- Main floor of a delivery robot: carries the electronics and the whole upper body. 1,500 a year.
- Datum: robot's axis; y forward.
- Below, M6: round posts at (±143, −108), (±138, 108), (0, 108); square posts at (±97, −185).
- Above, M6: uprights at (±115, −88), (±115, 36). Each brings 75 N down, and ±300 N when someone pushes the robot's top with 100 N.
- Screwed from below, M4: computer, 100 mm square about (0, −112); scanner (±22, 180); front shell (±150, −135), (±55, −198).
- Screwed from above: slit tray M4 (±175, 105), (±80, 180); roof posts M4 (±172, 31), (±30, 126); circuit board M3, 130 × 80 about (0, 20); 60 mm fan, M4 on 50 mm, at (−108, −16), blowing down.
- Cable ways of 32 mm: (±88, 78), (150, −30).
- Around it: a light ring, inner radius 241, that a collision pushes up to 8 mm sideways.

All that mates here does so on two parallel faces, so a flat disc will do: laser-cut, tapped, zinc plated, no bends. Radius 231 leaves 2 mm to the light ring when that is pushed in by its full 8 mm.

The uprights don't stand over the posts. The worst one, at (115, 36), is 76 mm from its nearest post. With 375 N on it, a strip 60 mm wide and 5 mm thick sees 375 × 76 / 250 = 114 MPa, about half the yield of mild steel.

Steel makes the disc about 6.5 kg. This low in a tall robot that weight helps it to stand.

What is screwed from above gets threads in the plate: twelve M4 and four M3. Five millimetres hold seven turns of M4, so nobody has to hold a nut underneath. What is screwed from below gets clearance holes, 4.5 for M4; posts and uprights get 6.6 for M6. The fan blows through a 56 mm hole.

The part in OpenSCAD (millimetres):

```openscad
// Deck.

$fn = 96;

DECK_T = 5;
DECK_Z = 238;
DECK_R = 231;
DECK_POSTS = [[-143, -108], [143, -108], [-138, 108], [0, 108], [138, 108]];
BATTERY_POSTS = [[-97, -185], [97, -185]];  // square: they also guide the pack and take its screws
LOW_UPRIGHTS = [for (x = [-115, 115], y = [-88, 36]) [x, y]];
ROOF_POSTS = [[-172, 31], [-30, 126], [30, 126], [172, 31]];
BELLY_LOW_LUGS = [[-150, -135], [-55, -198], [55, -198], [150, -135]];
TRAY_WELLS = [[-175, 105], [-80, 180], [80, 180], [175, 105]];
LIDAR_Y = 180;
LIDAR_SCREW_X = 22;
COMPUTER_Y = -112;
COMPUTER_HOLES = 100;  // VESA 100
BOARD_Y = 20;
BOARD_HOLES = [for (x = [-65, 65], y = [-40, 40]) [x, y]];
FAN = [-108, -16];
FAN_W = 60;
FAN_HOLES = 50;
GROMMET_HOLE = 32;
DECK_WAYS = [[-88, 78], [88, 78], [150, -30]];

function square(pitch, x = 0, y = 0) =
    [for (u = [-1, 1], v = [-1, 1]) [x + u * pitch / 2, y + v * pitch / 2]];

function pair(x, y = 0) = [[-x, y], [x, y]];

BOARD_POSTS = [for (p = BOARD_HOLES) [p[0], p[1] + BOARD_Y]];

// Tapped holes, [diameter, places]
TAPS = [
    [4, concat(TRAY_WELLS, ROOF_POSTS, square(FAN_HOLES, FAN[0], FAN[1]))],
    [3, BOARD_POSTS],
];

// Plain holes, [diameter, places]
HOLES = [
    [6.6, concat(DECK_POSTS, BATTERY_POSTS, LOW_UPRIGHTS)],
    [4.5, concat(square(COMPUTER_HOLES, 0, COMPUTER_Y), pair(LIDAR_SCREW_X, LIDAR_Y), BELLY_LOW_LUGS)],
    [GROMMET_HOLE, DECK_WAYS],
    [FAN_W - 4, [FAN]],
];

// An outline less its holes, [diameter, places].
module drilled(holes) {
    difference() {
        children();
        for (hole = holes, place = hole[1])
            translate(place)
                circle(d = hole[0]);
    }
}

module deck() {
    translate([0, 0, DECK_Z - DECK_T])
        linear_extrude(DECK_T)
            drilled(concat(HOLES, TAPS))
                circle(DECK_R, $fn = 360);
}

deck();
```
